Five of these show the figures of a turn counter, side by side on a 4 mm steel axle at 13.8 mm pitch. Measure from the face toward the units end.

Eight-tooth pinions, module 1.5, 20°, stand at 21.2 mm centres. The incoming one's teeth reach from the datum to 4.1 mm and must turn the drum a tenth for each quarter turn. The outgoing pinion must get one quarter turn per drum turn and be locked otherwise. Four of its teeth start at 10.5 mm, all eight at 12.3 mm.

For zeroing, a finger 1.4 mm thick with a 0.7 mm nose radius, centred at 1.25 mm, presses in until the centre of its nose is 3.5 mm from the axis. It must turn the freed drum to zero from any position, dry, and the drum must then stay there. A 6 mm window is centred at 7.3 mm; its pane is 20.5 mm from the axis. Seen from the end away from the units, with angles counterclockwise from straight forward, the window stands at 30°, the pinions at 95° and the nose of the pressed-in finger at 217°; the drums count clockwise. Fingers share 72 N. 25,000 a year; the mould opens in two halves.

Everything the drum does is stacked along its axis, so one two-half mould can form it. Acetal runs dry on steel.

First comes a heart-shaped cam, 2.7 mm thick, rising from 2.7 to 13 mm radius. Its flanks are steep enough to turn the drum up to a friction of 0.3, and its notch stops the finger at zero. A finger exactly on its point cannot turn it, and only 0.6 mm of wall is left between notch and bore.

A quarter turn of the pinion is two teeth, so twenty teeth give a tenth of a turn. A 5 mm band for printed figures follows. Next is a plain ring of 16.2 mm radius, on which the outgoing pinion's long teeth ride and lock. Two teeth in a notch give the pinion its quarter turn.

The inside is hollow for even walls. Its 0.3 mm shift and a hole in the cam balance the drum, so it stays at zero.

CAD program (build123d, mm):

```python
"""Drum. Heart cam, twenty teeth, the figure band with ten marks at its edge, the notched locking ring, and two carry teeth."""

from math import acos, cos, degrees, radians, sin, tan
from build123d import *

def polar(r, angle, at=(0, 0)):
    return at[0] + r * cos(radians(angle)), at[1] + r * sin(radians(angle))


MODULE = 1
PRESSURE_ANGLE = 20
DRUM_Z = 20
CARRY_MODULE = 1.5
CARRY_LASH = 0.1
WINDOW_AT = 30
CARRY_AT = 95
HEART_AT = 217
AXLE_HOLE = 4.1
DRUM_PITCH, DRUM_GAP, DRUM_NOSE, MARKS, MARK_L = 13.8, 0.05, 0.15, 10, 0.6
DRUM_R, RING_R, BAND, LOCK_W = 16.5, 16.2, (4.8, 9.8), 1.8  # the band bears the figures; the pinions lock on the ring beside it
DRUM_TIP = (15.8, 16.4)
HEART_R = (2.7, 13)
HEART_W = 2.7
DRUM_HUB, DRUM_RIM, DRUM_FLOOR, DRUM_HAUNCH = 3.8, 13.7, 4, 3.5  # the hollow
HEART_HOLE, HEART_HOLE_R, BALANCE = 6.5, 7, 0.3  # a hole in the heart, and the hollow's shift toward it, balance the drum
DRUM_L, TOOTH_AT = DRUM_PITCH - DRUM_GAP, CARRY_AT - 180 / DRUM_Z


def outline(*corners):
    """A polygon; a corner (x, y, r) is rounded."""
    with BuildSketch() as sketch:
        Polygon(*[c[:2] for c in corners], align=None)
        for x, y, r in (c for c in corners if len(c) == 3):
            fillet(sketch.vertices().sort_by_distance((x, y, 0))[0], r)
    return sketch.sketch


def turned(*corners):
    """An outline of (radius, z) revolved about z."""
    with BuildPart() as part:
        with BuildSketch(Plane.XZ):
            add(outline(*corners))
        revolve(axis=Axis.Z)
    return part.part


def prism(shape, plane, start, end):
    """A sketch extruded between two distances from a plane."""
    with BuildPart() as part:
        with BuildSketch(plane.offset(start)):
            add(shape)
        extrude(amount=end - start)
    return part.part


def teeth(z, lash, module=MODULE, tip=None, point=None, only=None):
    """An involute gear's outline with tooth 0 on +x. Teeth that drop into mesh end in a point."""
    pitch = module * z / 2
    base, root, tip = pitch * cos(radians(PRESSURE_ANGLE)), pitch - 1.25 * module, tip or pitch + module
    roll = lambda r: degrees(tan(acos(base / r)) - acos(base / r))
    flank = lambda r, side: polar(r, side * (90 / z - degrees(lash / 2 / pitch) + roll(pitch) - roll(max(r, base))))
    start = max(base, root - 0.1)
    with BuildSketch() as tooth:
        with BuildLine():
            for side in (-1, 1):
                ThreePointArc(*[flank(r, side) for r in (start, (start + tip) / 2, tip)])
            (Polyline if point else ThreePointArc)(flank(tip, -1), (point or tip, 0), flank(tip, 1))
            Polyline(flank(start, 1), flank(root - 0.5, 1), flank(root - 0.5, -1), flank(start, -1))
        make_face()
    with BuildSketch() as gear:
        Circle(root)
        with Locations(*[Rot(0, 0, 360 * k / z) for k in only or range(z)]):
            add(tooth.sketch)
    return gear.sketch


def core_pins(d, start, parting, end):
    """A moulded bore, drafted both ways from the parting."""
    return turned((0, start), *[(d / 2 + 0.01 * abs(z - parting), z) for z in sorted({start, parting, end})], (0, end))


def heart():
    """Two spirals, steep enough to turn a dry drum on its axle up to a friction of 0.3."""
    (low, high), bore = HEART_R, 0.6 * AXLE_HOLE
    with BuildSketch() as sketch:
        with BuildLine():
            Spline(*[polar((low + bore) * ((high + bore) / (low + bore)) ** (a / 180) - bore, a) for a in range(0, 181, 10)])
            mirror(about=Plane.XZ)
        make_face()
    return sketch.sketch


floor, rim, ring_end = DRUM_FLOOR, DRUM_RIM - 0.15, BAND[1] + LOCK_W
with BuildPart() as drum:
    add(prism(heart(), Plane.XY, 0, HEART_W), rotation=(0, 0, HEART_AT))
    add(prism(teeth(DRUM_Z, CARRY_LASH, CARRY_MODULE, *DRUM_TIP), Plane.XY, HEART_W, BAND[0]), rotation=(0, 0, TOOTH_AT))
    add(turned((0, BAND[0]), (DRUM_R + 0.05, BAND[0]), (DRUM_R, BAND[1]), (RING_R, BAND[1]), (RING_R, ring_end - 0.2), (RING_R - 0.4, ring_end), (0, ring_end)))
    with BuildSketch(Plane.XY.offset(BAND[1])), PolarLocations(DRUM_R, MARKS, WINDOW_AT):
        Rectangle(0.5, 0.8)
    extrude(amount=-MARK_L, mode=Mode.SUBTRACT)
    add(prism(outline((0, 0), polar(2 * DRUM_R, TOOTH_AT), polar(2 * DRUM_R, TOOTH_AT - 360 / DRUM_Z)), Plane.XY, BAND[1], DRUM_L), mode=Mode.SUBTRACT)
    add(prism(teeth(DRUM_Z, CARRY_LASH, CARRY_MODULE, RING_R, only=(0, -1)), Plane.XY, BAND[1], DRUM_L - DRUM_NOSE), rotation=(0, 0, TOOTH_AT))
    with Locations(polar(-BALANCE, HEART_AT)):
        add(turned((0, floor), (rim - DRUM_HAUNCH, floor), (rim, floor + DRUM_HAUNCH), (DRUM_RIM, DRUM_L), (0, DRUM_L)), mode=Mode.SUBTRACT)
    add(turned((0, floor), (DRUM_HUB + 0.2, floor), (DRUM_HUB, DRUM_L), (0, DRUM_L)))
    with Locations(polar(-HEART_HOLE_R, HEART_AT)):
        add(core_pins(HEART_HOLE, 0, floor, floor), mode=Mode.SUBTRACT)
    add(core_pins(AXLE_HOLE, 0, floor, DRUM_L), mode=Mode.SUBTRACT)

result = drum.part
```
